Valves ride behind a robot's elbow on this carrier. Origin: its front left lower corner; x forward, y left, z up. It hangs on a vertical face at x = 0 with M6 threads at (y, z) = (−196, 22), (−140, 22), (−78, 22), (−28, 22), (−19, 59), (−19, 87), (−239, 47), (−239, 69). Just behind that face a 91 mm collar turns about (y, z) = (−168, 79), and hoses run back out of it.

On the floor, M5 patterns (x × y) about (x, y):
- vacuum valve: 40 × 56 at (−290, −196)
- valve bank: 120 × 20 at (−112, −228), with a 17 mm hole at (−152, −232)
- hose post: two M5 at (−127, −196) and (−103, −196)

Electronics box: 2.9 mm tapping screws from below, 72 × 52 at (−268, −70).
Left side: regulators, M5 at x = −135 and −250, z = 70 and 98.
Right side: regulator, M5 at x = −268 and −240, z = 23.

Cables rise through the floor near (−80, −90) and need tying points. Valves stay reachable from the right. Load: 5 kg, 200 mm behind the face, at up to 4 g. 300 yearly.

Everything hangs on a floor, two sides and one face, so a tray from a single sheet does it: 4 mm S355, laser-cut and bent, without welding.

Flat sheet 258 mm wide would sag 0.45 mm under 49 N at 200 mm, and ring at about 23 Hz as the arm moves. Upturned sides stiffen it. Each ends in an ear that is bolted to the face above the front lip, so the load hangs on eight screws at several heights. The lip stops at 32 mm, 1.5 mm below the turning collar. A 24 mm skirt stiffens the rear edge.

The left side is 110 mm high, for the regulators. The right one drops to a 32 mm rim behind its ear: enough for the small regulator, while the valves stay open to hand.

A 102 by 64 mm window with round corners lets the cables through, and pairs of slots take their ties. The hose post's two threads are tapped in the sheet. Corner reliefs of 4 mm radius keep the bends from tearing.

The part in build123d (millimetres):

```python
"""Pack bracket."""

import math
from typing import NamedTuple
from build123d import *

LEAD_IN = 0.5
DRILL_POINT = 140
FINE_PITCH = {18: 1, 20: 1.5, 33: 1}
PITCH = {3: 0.5, 4: 0.7, 5: 0.8, 6: 1, 8: 1.25, 10: 1.5, 12: 1.75, **FINE_PITCH}
TAP_DRILL = {3: 2.5, 4: 3.3, 5: 4.2, 6: 5, 8: 6.8, 10: 8.5, 12: 10.2, 20: 18.5}
CLEARANCE = {3: 3.4, 4: 4.5, 5: 5.5, 6: 6.6, 8: 9, 10: 11, 12: 13.5, 16: 18}
COUNTERBORE = {3: 6.5, 4: 8, 5: 9.5, 6: 11, 8: 14.5, 10: 17.5, 12: 20}
WAYS = {"+X": Vector(1, 0, 0), "-X": Vector(-1, 0, 0), "+Y": Vector(0, 1, 0), "-Y": Vector(0, -1, 0), "+Z": Vector(0, 0, 1), "-Z": Vector(0, 0, -1)}


def spot(way, level, u=0, v=0):
    return {"X": Vector(level, u, v), "Y": Vector(u, level, v), "Z": Vector(u, v, level)}[way[-1]]


def across(way, level):
    return {"X": Plane.YZ.offset(level), "Y": Plane.XZ.offset(-level), "Z": Plane.XY.offset(level)}[way[-1]]


def sense(way):
    return 1 if way[0] == "+" else -1


def opposite(way):
    return ("-" if way[0] == "+" else "+") + way[1]


def place(way, level, u=0, v=0, turn=0):
    """Where a piece stands whose own z points that way; turn counts from u toward v."""
    return Plane(spot(way, level, u, v), x_dir=spot(way, 0, *polar(1, turn)), z_dir=WAYS[way]).location


def polar(radius, angle, centre=(0, 0)):
    return centre[0] + radius * math.cos(math.radians(angle)), centre[1] + radius * math.sin(math.radians(angle))


def bearing_to(a, b):
    return math.degrees(math.atan2(b[1] - a[1], b[0] - a[0]))


def circle_of(diameter, count, first=0, centre=(0, 0)):
    return [polar(diameter / 2, first + k * 360 / count, centre) for k in range(count)]


def grid_of(width, height, centre=(0, 0)):
    return [(centre[0] + i * width / 2, centre[1] + j * height / 2) for i, j in ((1, -1), (1, 1), (-1, 1), (-1, -1))]


def disc(diameter, centre=(0, 0)):
    return [(*centre, diameter / 2)]


def oblong(u0, u1, v0, v1, radius=0):
    return [(u1 - radius, v0 + radius, radius), (u1 - radius, v1 - radius, radius), (u0 + radius, v1 - radius, radius), (u0 + radius, v0 + radius, radius)]


def centred(width, height, radius=0, centre=(0, 0)):
    return [(*p, radius) for p in grid_of(width - 2 * radius, height - 2 * radius, centre)]


def shifted(outline, origin, u_way=1, v_way=1):
    """An outline at another origin, with either axis turned round."""
    return [(origin[0] + u_way * u, origin[1] + v_way * v, r) for u, v, r in outline][::u_way * v_way]


def corners(outline):
    """For each circle: where the outline meets it, the middle of its arc, and where it leaves."""
    normals = [bearing_to(a, b) - math.degrees(math.acos((a[2] - b[2]) / math.dist(a[:2], b[:2]))) for a, b in zip(outline, outline[1:] + outline[:1])]
    out = []
    for (u, v, r), first, last in zip(outline, normals[-1:] + normals, normals):
        sweep = (last - first) % 360 if r > 0 else -((first - last) % 360)
        out.append([polar(r, first + sweep * f, (u, v)) for f in (0, 0.5, 1)])
    return out


def sketch(outline, way="Z", level=0):
    if len(outline) == 1:
        u, v, r = outline[0]
        return Face(Wire.make_circle(r, across(way, level).shift_origin(spot(way, level, u, v))))
    arcs = [[spot(way, level, *p) for p in arc] for arc in corners(outline)]
    edges = []
    for (_, _, r), arc, following in zip(outline, arcs, arcs[1:] + arcs[:1]):
        edges += [Edge.make_three_point_arc(*arc)] if r else []
        edges.append(Edge.make_line(arc[2], following[0]))
    return Face(Wire(edges))


def prism(outline, way, start, end):
    return Solid.extrude(sketch(outline, way, start), spot(way, end - start))


def pad(outline, way, start, end, mode=Mode.ADD):
    extrude(sketch(outline, way, start), abs(end - start), dir=spot(way, end - start).normalized(), mode=mode)


def cut(outline, way, start, end):
    pad(outline, way, start, end, Mode.SUBTRACT)


def pierce(points, diameter, way, start, end):
    add([prism(disc(diameter, p), way, start, end) for p in points], mode=Mode.SUBTRACT)


def half_section(points):
    """The face to revolve about z, from (radius, z) or (radius, z, fillet)."""
    face = Face(Wire.make_polygon([(p[0], 0, p[1]) for p in points]))
    for r, z, radius in (p for p in points if len(p) == 3):
        face = face.fillet_2d(radius, [face.vertices().sort_by_distance((r, 0, z))[0]])
    return face


def spun(points, way="+Z", centre=(0, 0)):
    return Solid.revolve(half_section(points), 360, Axis.Z).moved(place(way, 0, *centre))


class Holes(NamedTuple):
    """Like holes: drilled, flat (flat-bottomed), reamed, bored, or deep (bored at the end of a wider hole, which leads in); tapped if they have a thread."""
    way: str
    level: float
    points: list
    diameter: float
    depth: float
    kind: str = "drilled"
    thread: float = 0
    thread_depth: float = 0
    countersink: float = 0

    def solids(self):
        r = self.diameter / 2
        point = 0 if self.kind in ("flat", "bored", "deep") else r / math.tan(math.radians(DRILL_POINT / 2))
        mouth = [(r, -LEAD_IN), (r + LEAD_IN, 0)] if self.kind == "bored" else [(r, 0)]
        if self.thread:
            mouth = [(r, -self.thread_depth), (self.thread / 2, -self.thread_depth), (self.thread / 2, 0)]
        if self.countersink:
            mouth = [(r, r - self.countersink / 2), (self.countersink / 2, 0)]
        hole = spun([(0, 0), (0, -self.depth - point), (r, -self.depth), *mouth])
        return [hole.moved(place(self.way, self.level, *p)) for p in self.points]


def tapped(way, level, points, size, engaged):
    thread_depth = math.ceil(engaged + 2 * PITCH[size])
    return Holes(way, level, points, TAP_DRILL[size], thread_depth + math.ceil(3.2 * PITCH[size]) / 2, thread=size, thread_depth=thread_depth)


class Bolts(NamedTuple):
    """Screws across the joint at "face"; their heads lie "grip" from it, that way."""
    way: str
    face: float
    points: list
    size: int
    length: float
    grip: float
    standard: str = "ISO4762"

    def level(self, height):
        return self.face + sense(self.way) * height

    def tapped(self, through=0):
        return tapped(self.way, self.face, self.points, self.size, through or self.length - self.grip)

    def clear(self):
        return Holes(self.way, self.level(self.grip), self.points, CLEARANCE[self.size], self.grip + 0.5)

    def clear_from_joint(self):
        return Holes(opposite(self.way), self.face, self.points, CLEARANCE[self.size], self.grip + 0.5)

    def sunk(self, thickness):
        return [Holes(self.way, self.level(thickness), self.points, COUNTERBORE[self.size], thickness - self.grip, "flat"), self.clear()]

    def places(self):
        return [place(self.way, self.level(self.grip), *p) for p in self.points]


def machine(features):
    for feature in features:
        add(feature.solids(), mode=Mode.SUBTRACT)


def discs(diameter, points):
    return [disc(diameter, p) for p in points]


GEARBOX_REAR = 145
BRACKET_SHEET, BRACKET_BEND = 4, 4


def angle_section(along, up, thickness=BRACKET_SHEET, radius=BRACKET_BEND):
    """A right-angle bend with its outer corner at the origin; one leg runs toward -u, the other toward +v."""
    centre = (-thickness - radius, thickness + radius)
    return [(-along, 0, 0), (*centre, thickness + radius), (0, up, 0), (-thickness, up, 0), (*centre, -radius), (-along, thickness, 0)]


COVER = 12
COVER_BACK = GEARBOX_REAR - COVER
PACK_FLOOR = -79
PACK_BOLTS = Bolts("-X", COVER_BACK, [(y, PACK_FLOOR + 22) for y in (-28, 28, 90, 140)], 6, 14, BRACKET_SHEET, "ISO4017")
CHEEK_BOLTS = PACK_BOLTS._replace(points=[(149, -20), (149, 8), (-71, -32), (-71, -10)])
STROKE = 110
PISTON_LENGTH = 12
GASKET_GAP = 1.6
LAYERS = {"adapter": 10, "port plate": 21, "port gasket": GASKET_GAP, "seat plate": 3, "seat": GASKET_GAP, "middle plate": 16, "middle gasket": GASKET_GAP,
          "lower barrel": STROKE + PISTON_LENGTH + 1, "nose gasket": GASKET_GAP, "nose plate": 42, "seal plate": 2}


def through(layer, points, diameter, kind="drilled"):
    return Holes("+Z", LAYERS[layer], points, diameter, LAYERS[layer] + 0.5, kind)


PACK_LEFT, PACK_LENGTH, PACK_WIDTH, PACK_LIP, PACK_EAR = 168, 335, 258, 32, 32
PACK_CORNER, PACK_RELIEF, RELIEF_RADIUS = BRACKET_SHEET + BRACKET_BEND, 14, 4  # the width of a bend, and how far it ends from the tray's corner
LEFT_CHEEK = (36, 110, [(-262, 98, 12), (PACK_RELIEF - PACK_LENGTH + 6, 24, 6)])
RIGHT_CHEEK = (36, 80, [(-18, 72, 8), (-62, 62, -30), (PACK_RELIEF - PACK_LENGTH + 6, 26, 6)])
VACUUM_VALVE_AT, VALVE_BANK_AT, NODE_AT = (-290, -196), (-112, -228), (-268, -70)
REGULATORS = [(-135, 84), (-250, 84)]
BLOW_OFF_AT, BRANCH_AT = (-254, 14), (-40, -4)  # the blow-off regulator hangs on the rim; the branch fitting is screwed into the valve bank from below
VACUUM_VALVE_HOLES = (40, 56)
NODE_HOLES = (72, 52)
VACUUM_VALVE_SCREWS = Bolts("-Z", BRACKET_SHEET, grid_of(*VACUUM_VALVE_HOLES, VACUUM_VALVE_AT), 5, 12, BRACKET_SHEET, "ISO7380")
VALVE_BANK_SCREWS = Bolts("-Z", BRACKET_SHEET, grid_of(120, 20, VALVE_BANK_AT), 5, 12, BRACKET_SHEET, "ISO7380")
REGULATOR_SCREWS = Bolts("-Y", 0, [(x, z + dz) for x, z in REGULATORS for dz in (-14, 14)], 5, 12, BRACKET_SHEET, "ISO7380")
BLOW_OFF_HOLES = [(-14, 9), (14, 9)]
BLOW_OFF_SCREWS = Bolts("+Y", -PACK_WIDTH, [(BLOW_OFF_AT[0] + x, BLOW_OFF_AT[1] + z) for x, z in BLOW_OFF_HOLES], 5, 12, BRACKET_SHEET, "ISO7380")
PACK_TIE = (-88, -134)
ELBOW_PLUGS, ELBOW_PLUGS_AT = {"power": ("M23 12", -164, 28), "encoder": ("M17 12", -194, 21)}, -142
TIE_BEFORE, TIE_BEHIND, BUS_TIE = (-33, -132), (-178, -122), (-34, -36)
PACK_SLOTS = [*(centred(4, 10, 1.5, p) for p in [*circle_of(20, 2, 0, PACK_TIE), *circle_of(16, 2, 0, TIE_BEFORE)]), *(centred(10, 4, 1.5, p) for p in circle_of(14, 2, 90, BUS_TIE)),
              *(centred(10, 4, 1.5, p) for tie in [TIE_BEHIND, *((ELBOW_PLUGS_AT - 24, y) for _, y, _ in ELBOW_PLUGS.values())] for p in circle_of(20, 2, 90, tie))]
LINE_POST_AT = (-115, -181, BRACKET_SHEET)
LINE_POST_HOLES = Holes("-Z", 0, [(x, -15) for x in (-12, 12)], CLEARANCE[5], BRACKET_SHEET + 2)
LINE_POST_SCREWS = Bolts("+Z", BRACKET_SHEET, [(LINE_POST_AT[0] + x, LINE_POST_AT[1] + y) for x, y in LINE_POST_HOLES.points], 5, 8, BRACKET_SHEET)
PACK_OPENINGS = [*discs(CLEARANCE[5], VACUUM_VALVE_SCREWS.points + VALVE_BANK_SCREWS.points), *discs(CLEARANCE[3], grid_of(*NODE_HOLES, NODE_AT)),
                 oblong(-130, -28, -120, -56, 16), disc(17, (VALVE_BANK_AT[0] + BRANCH_AT[0], VALVE_BANK_AT[1] + BRANCH_AT[1])), *PACK_SLOTS]
WALL_TIES = {"wall front": (-66, 84), "wall rear": (-220, 84)}  # for cables along the left side
WALL_SLOTS = [centred(10, 4, 1.5, p) for tie in WALL_TIES.values() for p in circle_of(16, 2, 90, tie)]
PACK_BOLT_HOLES, CHEEK_BOLT_HOLES = ([(y - PACK_LEFT, z - PACK_FLOOR) for y, z in bolts.points] for bolts in (PACK_BOLTS, CHEEK_BOLTS))
PACK_ALONG, PACK_ACROSS = (PACK_RELIEF - PACK_LENGTH, -PACK_RELIEF), (PACK_RELIEF - PACK_WIDTH, -PACK_RELIEF)  # where the bends begin and end
PACK_NOTCHES = [(*p, -RELIEF_RADIUS) for p in grid_of(*(size - 2 * (PACK_RELIEF - RELIEF_RADIUS) for size in (PACK_LENGTH, PACK_WIDTH)), (-PACK_LENGTH / 2, -PACK_WIDTH / 2))]
SKIRT_DEPTH = 24
SKIRT_EDGE = [(y, SKIRT_DEPTH - 6, 6) for y in (PACK_ACROSS[1] - 6, PACK_ACROSS[0] + 6)]  # as y and depth under the floor's top


def cheek_edge(bottom, top, edge, front):
    """A cheek's free edge, from its front root round the ear to its rear root."""
    return [(RELIEF_RADIUS - PACK_RELIEF, bottom - RELIEF_RADIUS, -RELIEF_RADIUS), (front, bottom, 0), (front, top, 0), *edge]


def point(frame, *at):
    return [round(v, 3) for v in (frame * Pos(*at)).position]


sheet, corner = BRACKET_SHEET, PACK_CORNER
with BuildPart() as bracket:
    pad(oblong(corner - PACK_LENGTH, -corner, corner - PACK_WIDTH, -corner), "Z", 0, sheet)
    for (x, y, r), (along, out) in zip(PACK_NOTCHES, grid_of(2, 2)):
        cut(centred(2 * corner, 2 * corner, -r, (x + along * (corner + r), y + out * (corner + r))), "Z", 0, sheet)
    pad(angle_section(20, PACK_LIP), "Y", *PACK_ACROSS)
    pad(shifted(angle_section(20, 12), (-PACK_LENGTH, sheet), -1, -1), "Y", *PACK_ACROSS)
    pad(shifted([*((y, corner, 0) for y in PACK_ACROSS), *SKIRT_EDGE], (0, sheet), 1, -1), "X", -PACK_LENGTH, sheet - PACK_LENGTH)
    for cheek, y, out in ((LEFT_CHEEK, 0, 1), (RIGHT_CHEEK, -PACK_WIDTH, -1)):
        pad(shifted(angle_section(20, 12), (y, 0), out), "X", *PACK_ALONG)
        pad([*((x, corner, 0) for x in PACK_ALONG), *cheek_edge(*cheek, -corner)], "Y", y, y - out * sheet)
        pad(shifted(angle_section(12, PACK_EAR), (0, y), 1, -out), "Z", *cheek[:2])
    pierce(BLOW_OFF_SCREWS.points, CLEARANCE[5], "Y", -PACK_WIDTH, sheet - PACK_WIDTH)
    for opening in PACK_OPENINGS:
        cut(opening, "Z", 0, BRACKET_SHEET)
    pierce(PACK_BOLT_HOLES + CHEEK_BOLT_HOLES, CLEARANCE[6], "X", -BRACKET_SHEET, 0)
    machine([LINE_POST_SCREWS.tapped(sheet)])
    pierce(REGULATOR_SCREWS.points, CLEARANCE[5], "Y", -BRACKET_SHEET, 0)
    for opening in WALL_SLOTS:
        cut(opening, "Y", -BRACKET_SHEET, 0)

result = bracket.part
```
